On a small tracked robot, each wheel's bearing is held 25 mm out from a flat sheet side by this part, which an M6 screw and nut clamp with about 1,170 N. It presses on the inner ring of a 626 bearing (6 mm bore, 10.2 mm outside) and must touch nothing that turns. The wheel's back lies 19 mm from the side and has a 9.8 mm hole, through which the part must reach the bearing; it should also stop the wheel from sliding inward off its bearing. The wheel brings 40 N across the axle. It is used indoors, and 30,000 are made a year.

The clamp force decides the material. On the end face it gives 1,170 N / 33 mm² = 35 MPa, lasting for years, so I choose nylon with 30% glass, which creeps less than plain nylon. At 30,000 a year it is moulded complete, with no machining.

The nose is 9 mm across, inside the ring's 10.2 mm, and passes the wheel's hole with 0.3 to 0.4 mm all round. Behind it the body steps out to 11 mm. This shoulder stands 18.6 mm from the side, 0.4 mm short of the wheel's back, and catches the wheel if it creeps inward.

The bore is 6.2 mm at the nose, to centre on the screw, and widens towards the foot. The body widens the same way, to 11.4 mm. Both have 0.6 degrees of draft, so the part leaves a simple two-plate mould.

The model, in OpenSCAD:

```openscad
// Axle sleeve. Its nose bears on the inner ring alone, and its shoulder keeps the wheel on the bearing. The nut takes 1.4 N m: 35 MPa on the nose.

$fn = 96;

track_y = 94;
wheel_w = 10;
seat_depth = 4;
sleeve_d = 11;
nose_d = 9;
sleeve_bore = 6.2;
wheel_play = 0.4;
draft = 0.6;
hull_y = 70;
wheel_y = track_y - wheel_w / 2;
bearing_y = wheel_y + wheel_w - seat_depth;
sleeve_l = bearing_y - hull_y;

lean = tan(draft);
shoulder = wheel_y - wheel_play - hull_y;

module sleeve() {
    rotate_extrude()
        polygon([
            [sleeve_bore / 2 + sleeve_l * lean, 0],
            [sleeve_d / 2 + shoulder * lean, 0],
            [sleeve_d / 2, shoulder],
            [nose_d / 2 + 0.1, shoulder],
            [nose_d / 2, sleeve_l],
            [sleeve_bore / 2, sleeve_l]
        ]);
}

sleeve();
```
